An indoor blimp's motor frame, circuit board and battery all hang from its belly by this one part. Datum: the top of the frame's post, y toward the nose, z up.

- The post's tenon enters from below at the origin: 14.4 × 5 mm, 7 mm tall, front corners cut by 1.5 mm. It is glued in with epoxy.
- The belly lies 20.5 mm above the datum. The hull there is an ellipse 588 mm wide and 568 mm high, nearly straight lengthwise.
- It holds to the film by hook-and-loop dots, 15 mm across and 2 mm thick a pair.
- The board goes between this part and the film. It has two holes 36 mm apart, for 2.2 × 9.5 mm tapping screws in grommets with 0.8 mm lips. Its sockets rise 5.8 mm above its underside, and pins stand 1 mm out below.
- The battery, 41 × 17 × 6.5 mm and 8.5 g, hangs on two dots at y 44 and is peeled off downward.
- Propeller tips pass 3.5 mm below the datum behind y −11, and 2 mm below it around (±65, 31).
- Thrust of 0.78 N acts 41.5 mm below the datum.
- Ten a year, as light as possible.

The film is the weak neighbour, so the feet come first. Thrust tips the part with about 50 N mm at the dots. Four feet, 72 mm apart across and 110 mm along, bring that to 0.23 N a dot. Each foot is tilted to lie along the belly.

Two runners, 1.6 mm thick, carry the feet, and thin stays brace them sideways. Two 1.2 mm rims tie the runners together. Both end at the runners' outer faces, 36.8 mm from the middle: wings beyond the runners, 30 mm a side, would carry nothing and add about 0.8 g. A collar around the tenon joins the rims and runs on forward as a spine, to a 0.8 mm tongue for the battery's dots.

The board's bosses stand 9 mm high on the front rim. That holds the board 2.2 mm above the 7.6 mm rims and leaves about 5 mm between its sockets and the film.

It is printed in ASA, a sixth lighter than PETG, on its underside, so that rims, runners and spine bend along the layers. The rims' rising ends, runners, stays and feet need support. Nothing reaches below the datum, where the propellers pass.

The model, in build123d:

```python
"""Saddle."""

import math
from build123d import *

BAR_Z = 38
AXIS_Z = BAR_Z + 346
FILM = 0.025
HALF_WIDTH, HALF_HEIGHT = 294, 284
NOSE_L, NOSE_FULLNESS, NOSE_HALF = 725, 2.05, 24  # long enough for 245 litres
TAIL_L, TAIL_FULLNESS_W, TAIL_FULLNESS_H = 725, 2.45, 2.6
NECK_HALF = 30
POST_T = 5
POST_TOP = 41.5
TENON_W = 14.4
TENON_PLAY = 0.15
TENON_KEY = 1.5
SADDLE_HALF, SADDLE_FLAT, SADDLE_RISE, SADDLE_H, TIP_H = 36.8, 21, 1.7, 7.6, 7.1  # the rims end at the runners' outer faces
SADDLE_AFT, SADDLE_FORE, RIM_T = -11, 8.6, 1.2
BOARD_Y = SADDLE_FORE - RIM_T / 2
FOOT_X, FOOT_PITCH, FOOT_T = 36, 110, 0.9
RUNNER_T, RUNNER_LOW, RUNNER_HIGH, RUNNER_END_H, STAY_H = 1.6, 1.4, 9, 2, 3.6
BOSS_D, BOSS_TOP, BOSS_PILOT, BOSS_LEAD_IN = 4.8, 9, 1.7, 2.4
TONGUE_T, SPINE_END_H = 0.8, 2
BOARD_SCREW_X = 18
CELL_Y = 44
CELL_DOT_X = 8.5
DOT_D, DOT_T = 15, 1


def girth(y, more=0):
    """Half width and half height of the hull at station y; with more, of an outline that much further out."""
    if y > 0:
        full = math.sqrt(max(1 - (y / (NOSE_L + more)) ** NOSE_FULLNESS, 0))
        return NOSE_HALF + (HALF_WIDTH + more - NOSE_HALF) * full, HALF_HEIGHT * full
    aft = min(-y / TAIL_L, 1)
    return (NECK_HALF + more + (HALF_WIDTH - NECK_HALF) * (1 - aft ** TAIL_FULLNESS_W),
            HALF_HEIGHT * (1 - aft ** TAIL_FULLNESS_H))


def on_belly(x, y):
    """The place on the belly's skin under (x, y), about the hull's axis, with its z pointing out of the hull."""
    def skin(x, y):
        half_w, half_h = girth(y)
        return Vector(x, y, -half_h * math.sqrt(1 - (x / half_w) ** 2))

    across, along = skin(x + 1, y) - skin(x - 1, y), skin(x, y + 1) - skin(x, y - 1)
    return Plane(skin(x, y), across, along.cross(across)).location * Pos(Z=FILM)


def tenon():
    """The post's tenon in plan; its fore corners are cut off, so that it goes in one way only."""
    with BuildSketch() as outline:
        Rectangle(TENON_W, POST_T)
        chamfer(outline.vertices().group_by(Axis.Y)[-1], TENON_KEY)
    return outline.sketch


def cradle():
    """The rims across the craft: a flat middle, and two arcs that run up to each tip, at the runner."""
    with BuildSketch() as section:
        with BuildLine():
            for middle, tip in ((0, SADDLE_RISE), (SADDLE_H, SADDLE_RISE + TIP_H)):
                Line((0, middle), (SADDLE_FLAT, middle))
                TangentArc((SADDLE_FLAT, middle), (SADDLE_HALF, tip), tangent=(1, 0))
            Line((SADDLE_HALF, SADDLE_RISE), (SADDLE_HALF, SADDLE_RISE + TIP_H))
            mirror(about=Plane.YZ)
        make_face()
    return section.sketch


def on_foot(way, fore):
    """The place on the belly over the left (-1) or right (1), aft (-1) or fore (1) foot."""
    return on_belly(way * FOOT_X, BOARD_Y + fore * FOOT_PITCH / 2)


mortise_w, collar = TENON_W + 2 * TENON_PLAY, POST_T + 2 * (TENON_PLAY + RIM_T)
spine_x, tongue_end = (mortise_w + RIM_T) / 2, CELL_Y + DOT_D / 2
# the right feet's upper faces lie along the belly, a pair of dots below it
feet = [Pos(Z=AXIS_Z - BAR_Z - POST_TOP) * on_foot(1, fore) * Pos(Z=2 * DOT_T) for fore in (-1, 1)]
heel, aft_root, fore_root, toe = ((foot * Pos(0, along * (DOT_D - RUNNER_T) / 2, FOOT_T / 2)).position
                                  for foot in feet for along in (1, -1))
with BuildPart() as saddle:
    # two rims that meet within the runners, and the post's collar between them
    with BuildSketch():
        half = [(SADDLE_HALF, SADDLE_AFT), (SADDLE_HALF, SADDLE_FORE)]
        plan = Polygon(*half, *[(-x, y) for x, y in reversed(half)], align=None)
        offset(plan, -RIM_T, kind=Kind.INTERSECTION, mode=Mode.SUBTRACT)
        Rectangle(2 * spine_x, collar)
        offset(tenon(), TENON_PLAY, kind=Kind.INTERSECTION, mode=Mode.SUBTRACT)
    extrude(amount=SADDLE_RISE + TIP_H)
    with BuildSketch(Plane.XZ.offset(-SADDLE_AFT)):
        add(cradle())
    extrude(amount=SADDLE_AFT - SADDLE_FORE, mode=Mode.INTERSECT)
    # the collar's side walls run on as a spine, to the tongue that the cell hangs under
    with BuildSketch(Plane.YZ.offset(spine_x)):
        Polygon((SADDLE_AFT, 0), (tongue_end, 0), (tongue_end, SPINE_END_H), (SADDLE_FORE, SADDLE_H), (SADDLE_AFT, SADDLE_H), align=None)
    spine = extrude(amount=RIM_T / 2, both=True)
    with BuildSketch(), Locations((0, CELL_Y)):
        SlotCenterToCenter(2 * CELL_DOT_X + RIM_T, DOT_D)
    extrude(amount=TONGUE_T)
    # a runner on each side rises fore and aft to a foot for a dot
    with BuildSketch(Plane.YZ.offset(FOOT_X)):
        Polygon((heel.Y, heel.Z - RUNNER_END_H), (SADDLE_AFT, RUNNER_LOW), (SADDLE_FORE, RUNNER_LOW), (toe.Y, toe.Z - RUNNER_END_H),
                (toe.Y, toe.Z), (fore_root.Y, fore_root.Z), (SADDLE_FORE, RUNNER_HIGH), (SADDLE_AFT, RUNNER_HIGH),
                (aft_root.Y, aft_root.Z), (heel.Y, heel.Z), align=None)
    runner = extrude(amount=RUNNER_T / 2, both=True)
    with BuildSketch(*feet):
        Circle(DOT_D / 2)
    pads = extrude(amount=FOOT_T)
    # a stay from each rim braces the runner sideways
    stays = []
    for rim_y, root in ((SADDLE_AFT + RIM_T / 2, aft_root), (BOARD_Y, fore_root)):
        start = Vector(BOARD_SCREW_X, rim_y, SADDLE_H - STAY_H)
        run = Vector(FOOT_X, root.Y, root.Z - FOOT_T - STAY_H) - start
        length = math.hypot(run.X, run.Y)
        with BuildSketch(Plane(start, (run.X, run.Y), (run.Y, -run.X))):
            Polygon((0, 0), (length, run.Z), (length, run.Z + STAY_H), (0, STAY_H), align=None)
        stays.append(extrude(amount=RIM_T / 2, both=True))
    mirror([spine, runner, *stays, *pads.solids()], about=Plane.YZ)
    # the board's two bosses stand on the fore rim
    with BuildSketch(), Locations((0, BOARD_Y)), GridLocations(2 * BOARD_SCREW_X, 0, 2, 1):
        Circle(BOSS_D / 2)
    extrude(amount=BOSS_TOP)
    with Locations((0, BOARD_Y, BOSS_TOP)), GridLocations(2 * BOARD_SCREW_X, 0, 2, 1):
        CounterSinkHole(BOSS_PILOT / 2, BOSS_LEAD_IN / 2, counter_sink_angle=90)

result = saddle.part
```
